- Insulates one end of a stator tooth and shapes the coil wound on it. Two go on each tooth, one from each end of the core.
- Datum: the core's end face, x outward along the tooth from the shaft's axis.
- Tooth: 8.5 mm wide; core 45 mm long; teeth every 30°.
- Aramid paper, 0.13 mm thick, lines each slot over the core's whole length. At the slot's back it stands 2.5 mm out of the core, behind the bobbin.
- Coil: 48 turns of 0.75 mm wire. Coil and bobbin walls together have the room between x = 34 and 46.5. The winding needle needs 2.2 mm between neighbouring coils.
- Two terminal pins, 1.2 mm thick and 10.5 long, with knurled feet, stand at x = 47.2, y = ±3.5, with their feet 3 mm above the core. The winder wraps the coil's ends round them.
- A ring-shaped circuit board lies 10 mm above the core and needs support.
- Insulation class F, 155 °C; soldering nearby; later buried in resin.
- 120,000 a year.

The walls have to be thin, stiff and fit for 155 °C and soldering heat, so the part is moulded in PPS with 40% glass.

It parts at the core's end face, and the legs run 22.4 mm down the slot, so two halves meet with 0.2 mm between them. At that gap the slot's paper alone insulates the coil from the tooth, so it must never be left out. The legs draft both inside and outside, from 1.2 mm at the root to about 0.8 at the tip. The inside leaves 0.25 mm on each side of the tooth at the root, of which the paper takes 0.13, and more at the tip. Over the core's end a 2 mm crown with 1.9 mm radii bends the wire gently.

Two cheeks hold the coil between x = 35.2 and 45.3. They stop short of the neighbouring tooth's by the needle's 2.2 mm. The inner one is 7 mm high and the outer one 10 mm, so the board rests on it.

Two posts, 7.5 mm high, grip the pins in holes 0.01 mm tight. A moulded hole varies by more than that, so the hold comes from the knurl. A slot in the outer cheek at each post lets the wire through. The same part serves both ends of the core, so one mould is enough.

The model, in build123d:

```python
"""Bobbin half. Lies on the tooth along +x, with the stack's end face at z = 0."""

from math import cos, radians, tan
from build123d import *

SHEET = 0.5
SHEETS = 90
STACK = SHEET * SHEETS
TEETH = 12
STATOR_D = 106
TOOTH_W = 8.5
SLOT_IN = 34
SLOT_OUT = 46.5
HALF_PITCH = 180 / TEETH
BOBBIN_WALL, BOBBIN_PLAY, BOBBIN_DRAFT, BOBBIN_CROWN, BOBBIN_R = 1.2, 0.25, 0.5, 2, 1.9
BOBBIN_IN_H, BOBBIN_OUT_H, POST_D, POST_H = 7, 10, 3.2, 7.5
COIL_GAP = 2.2
TAIL_X = 47.2
TAIL_Y = 3.5
TERMINAL_D = 1.2
TERMINAL_Z = 3
TERMINAL_GRIP = 0.01
TERMINALS = [(TAIL_X, -TAIL_Y), (TAIL_X, TAIL_Y)]


def section(*corners, plane=Plane.XZ):
    """A closed section through (u, v) corners; a third number rounds that corner."""
    with BuildSketch(plane) as sketch:
        with BuildLine():
            Polyline(*[c[:2] for c in corners], close=True)
        make_face()
        for c in corners:
            if len(c) == 3:
                fillet(sketch.vertices().sort_by_distance((c[0], c[1], 0))[0], c[2])
    return sketch.sketch


def lean(depth, draft):
    return depth * tan(radians(draft))


def slot_edge(x, gap):
    """How far from a tooth's middle something may reach at x, to leave this gap to its neighbour."""
    return lean(x, HALF_PITCH) - gap / 2 / cos(radians(HALF_PITCH))


depth, inside = STACK / 2 - 0.1, TOOTH_W / 2 + BOBBIN_PLAY
thin, outside = lean(depth, BOBBIN_DRAFT), inside + BOBBIN_WALL
with BuildPart() as bobbin:
    extrude(section((-outside + thin, -depth), (outside - thin, -depth), (outside, 0), (outside - 0.02, BOBBIN_CROWN, BOBBIN_R), (-outside + 0.02, BOBBIN_CROWN, BOBBIN_R), (-outside, 0),
                    plane=Plane.YZ.offset(SLOT_IN + BOBBIN_WALL / 2)), SLOT_OUT - SLOT_IN - BOBBIN_WALL, dir=(1, 0, 0))
    # Cheeks; the outer one carries the winding board
    for x, height in ((SLOT_IN, BOBBIN_IN_H), (SLOT_OUT - BOBBIN_WALL, BOBBIN_OUT_H)):
        with BuildSketch() as cheek:
            with Locations((x + BOBBIN_WALL / 2, 0)):
                Rectangle(BOBBIN_WALL, 2 * slot_edge(x, COIL_GAP))
        extrude(amount=height, taper=BOBBIN_DRAFT)
        extrude(cheek.sketch, amount=-depth, taper=BOBBIN_DRAFT)
    # Two posts for the terminal pins stand on the yoke, each behind a slot for the wire
    with BuildSketch():
        with Locations(*TERMINALS):
            Circle(POST_D / 2)
    extrude(amount=POST_H, taper=BOBBIN_DRAFT)
    with BuildSketch(Plane.XY.offset(POST_H)):
        with Locations(*TERMINALS):
            Rectangle(2 * POST_D, POST_D)
    extrude(amount=BOBBIN_OUT_H - POST_H, taper=-2, mode=Mode.SUBTRACT)
    with Locations(*[(x, y, POST_H) for x, y in TERMINALS]):
        Hole((TERMINAL_D - TERMINAL_GRIP) / 2, POST_H - TERMINAL_Z)
    extrude(section((-inside - thin, -depth), (inside + thin, -depth), (inside, 0), (-inside, 0), plane=Plane.YZ), STATOR_D, dir=(1, 0, 0), mode=Mode.SUBTRACT)

result = bobbin.part
```
